A gearmotor sits inside a turning mop roller, and this part holds it still and dry. The motor is 25 mm thick and 70 mm long with its rear cap. Its face has a boss 6.2 mm wide and 1.5 mm high, two M3 holes 17 mm apart and a 4 mm shaft, which a 4 × 8 × 2 mm lip seal must guard. Peak torque is 0.9 N m. The roller's tube, 31.2 mm inside, turns round the part at 220 rpm and must not touch it. At the rear, 74 mm behind the motor's face, a fixed plug closes the part; its spigot is 26.7 mm wide and its flange 29.8 mm. Dirty water reaches everything inside the tube. 200,000 a year.

Between a 25 mm motor and a 31.2 mm bore there are 3.1 mm on each side, for wall, draft and running gap. The sleeve is a cup with a 1.5 mm wall. It grows from 28.4 mm at the motor's face to 29.8 mm at the open end, so at least 0.7 mm stays free inside the turning tube. The taper also lets the 74 mm deep core leave the mould.

The closed end is 3 mm thick and takes the motor's two screws. At 0.9 N m each holds 0.9 / 0.017 = 53 N across. In the wall the same torque makes only about 0.5 MPa of shear, so plain ABS will do, and it bonds well to the plug.

A short nose in front has a 7.96 mm seat that grips the lip seal, right where the shaft comes out. Behind it a 7.2 mm recess clears the motor's boss. The open end, 26.8 mm wide, takes the plug's spigot.

The two 3.3 mm screw holes lead in from the wet front, with 0.15 mm free round each M3 screw, and a bare steel head on ABS is no seal. So each head is bedded in a ring of silicone-free MS polymer sealant, laid all round the 3.3 mm hole. The screws are tightened while it is wet, and the roller gets no water for a day, while it cures. Silicone won't do: its vapour would foul the brushes of a motor shut in so closely.

The part in build123d (millimetres):

```python
"""Motor sleeve. z = 0 is the outside of the closed end; the motor's face lies on z = 3, and its rear points to +z."""

from build123d import *

DRAFT = 1
SMALL_FACE = (17, 6.2, 1.5, 2)
MOTOR_SCREWS = SMALL_FACE[0]


def outline(*corners):
    """A polygon; a third number rounds that corner."""
    face = Face(Wire.make_polygon([c[:2] for c in corners]))
    for x, y, r in (c for c in corners if len(c) > 2 and c[2]):
        face = face.fillet_2d(r, [face.vertices().sort_by_distance((x, y))[0]])
    return face if face.normal_at().Z > 0 else -face


def disc(d, x=0, y=0):
    return Face(Wire.make_circle(d / 2, Plane((x, y, 0))))


def discs(d, places):
    return [disc(d, *p) for p in places]


PLANES = {"z": (Plane.XY, 1), "y": (Plane.XZ, -1), "x": (Plane.YZ, 1)}


def pad(sketch, start, end, draft=DRAFT, on="z", mode=Mode.ADD):
    """Extrudes from one level to another, narrowing by the draft."""
    plane, sense = PLANES[on] if isinstance(on, str) else (on, 1)
    base = plane.offset(sense * start)
    way = plane.z_dir * sense * (1 if end > start else -1)
    faces = [base * f for s in (sketch if isinstance(sketch, list) else [sketch]) for f in s.faces()]
    if not draft:
        return extrude(faces, abs(end - start), dir=way, mode=mode)
    prisms = extrude(faces, abs(end - start), dir=way, mode=Mode.PRIVATE).solids()
    flanks = lambda prism: [f for f in prism.faces() if abs(f.normal_at().dot(way)) < 0.5]
    return add([p.draft(flanks(p), Plane(base.origin, z_dir=way), draft) for p in prisms], mode=mode)


def pocket(sketch, start, end, draft=DRAFT, on="z"):
    pad(sketch, start, end, draft, on, Mode.SUBTRACT)


def holes(d, places, start, end, on="z"):
    pocket(discs(d, places), start, end, 0, on)


def turn(profile, places=((0, 0),), mode=Mode.ADD):
    """Revolves a profile of (radius, z) about an upright axis at each place."""
    solid = revolve(Plane.XZ * outline(*profile), Axis.Z, mode=Mode.PRIVATE)
    with Locations(*places):
        add(solid, mode=mode)


SLEEVE_L = 77

with BuildPart() as sleeve:
    turn([(2.4, -1), (3.98, -1), (3.98, -3), (5.4, -3), (5.5, 0), (14.2, 0), (14.9, SLEEVE_L), (13.4, SLEEVE_L), (12.7, 3), (3.6, 3), (3.6, 0.3), (2.4, 0.3)])
    holes(3.3, [(side * MOTOR_SCREWS / 2, 0) for side in (1, -1)], 0, 3)  # the screws' heads are bedded in MS polymer sealant, against water

result = sleeve.part
```
